- Plugs onto a load center's bus stab and feeds two breaker poles, 40 A and 30 A, one on each side. 600,000 a year.
- Datum: the stab's mid-plane, the breaker's back (x) and its load end (y), in mm.
- The stab is 2.4 thick and enters from the back, down to x = 19.1, between y = 68.3 and 79.2. Grip it with at least 15 N.
- Room for the gripping part: x from 2.5 to 23.9, y from 71.7 to 77.7, and 3.2 either side of the mid-plane, widening to 5.1 below x = 10.
- It carries two contacts, 4.8 × 3.8, centred at x = 15.8 and 6.35 either side. Their backs lie at y = 59.4 and they face the load end. Each is pressed with about 4 N.
- A 3 mm insulating plate stands in the mid-plane between the contacts and the stab.

The jaw has to be spring and conductor at once, which points to aged CuCr1Zr strip. At 1.2 mm thick, two leaves 5.75 mm wide give 13.8 mm² for the 70 A, or 5 A/mm² on average.

The leaves join in a bend in front of the stab and pinch to a 1.4 mm throat, so the stab opens each by 0.5 mm. With a rigid back, 3EIδ/L³ = 3 × 128,000 × 0.83 × 0.5 / 17.5³ gives 30 N; the back also yields, and I expect about 23 N. The mouth flares to guide the stab.

From each leaf a 7 mm wide tail runs toward the load end and folds outward under its contact. The tails stand 3.2 mm apart, which leaves room for the insulating plate. One thickness and simple folds suit a progressive die. The jaw is tinned except on the pads, where the contacts are brazed.

The part in OpenSCAD (millimetres):

```openscad
// Line jaw.

$fn = 96;

PITCH = 12.7;
SIDE = PITCH / 2;
JAW_POCKET = [71.7, 78];
CONTACT_AT = [15.8, 58];
CONTACT = [4.8, 3.8, 1.4];
// aged hard, it grips the 2.4 thick bus stab with 23 N
JAW_T = 1.2;
JAW_R = 1.0;
JAW_HALF = 1.6;
JAW_THROAT = 1.4;
JAW_BACK = 22.5;
TAIL_W = 7;
PAD_Y = CONTACT_AT.y + CONTACT[2];
eps = 0.01;

function unit(v) = v / norm(v);
function left(v) = [-v.y, v.x];
function reversed(list) = [for (i = [len(list) - 1 : -1 : 0]) list[i]];
function both_sides(half) = concat(half, [for (p = reversed(half)) [p.x, -p.y]]);

// The arc at corner q of the path p, q, s with middle radius r, moved to the left by shift
function bend_arc(p, q, s, r, shift) =
    let (
        a = unit(q - p),
        b = unit(s - q),
        turn = atan2(cross(a, b), a * b),
        centre = q + sign(turn) * r * (left(a) + left(b)) / (1 + a * b),
        start = atan2(a.x, -a.y),
        steps = ceil(abs(turn) / 360 * $fn)
    )
    [for (k = [0 : steps])
        let (angle = start + turn * k / steps)
        centre + (shift - sign(turn) * r) * [cos(angle), sin(angle)]];

// One long edge of a bent strip
function strip_edge(points, r, shift) =
    let (n = len(points))
    [
        points[0] + shift * left(unit(points[1] - points[0])),
        for (i = [1 : n - 2])
            each bend_arc(points[i - 1], points[i], points[i + 1], r, shift),
        points[n - 1] + shift * left(unit(points[n - 1] - points[n - 2]))
    ];

// The section of a bent strip about its middle line
module strip(points, thickness, radius) {
    r = radius + thickness / 2;
    polygon(concat(
        strip_edge(points, r, thickness / 2),
        reversed(strip_edge(points, r, -thickness / 2))
    ));
}

// Grips the stab; a tail from each leaf carries the fixed contact of one pole
mid = JAW_HALF + JAW_T / 2;
low = JAW_POCKET[0] + 0.15;
high = JAW_POCKET[1] - 0.4;
leaf = both_sides([
    [3, mid + 0.6],
    [5.6, (JAW_THROAT + JAW_T) / 2 - 0.1],
    [10, mid],
    [JAW_BACK + JAW_T / 2, mid]
]);
bend = PAD_Y + JAW_T + JAW_R;
pad = [
    [mid, bend + eps],
    [mid, PAD_Y + JAW_T / 2],
    [SIDE + 2.6, PAD_Y + JAW_T / 2]
];

module leaves() {
    difference() {
        translate([0, high, 0])
            rotate([90, 0, 0])
                linear_extrude(high - bend)
                    strip(leaf, JAW_T, JAW_R);

        // Leaves only the tails below the grip
        translate([CONTACT_AT.x, 0, -SIDE])
            for (side = [0, 1])
                mirror([side, 0, 0])
                    linear_extrude(2 * SIDE)
                        offset(r = 0.6) offset(delta = -0.6)
                            translate([TAIL_W / 2, 0])
                                square([20 - TAIL_W / 2, low]);
    }
}

module jaw() {
    union() {
        leaves();
        for (side = [0, 1])
            mirror([0, 0, side])
                translate([CONTACT_AT.x, 0, 0])
                    rotate([0, -90, 0])
                        linear_extrude(TAIL_W, center = true)
                            strip(pad, JAW_T, JAW_R);
    }
}

jaw();
```
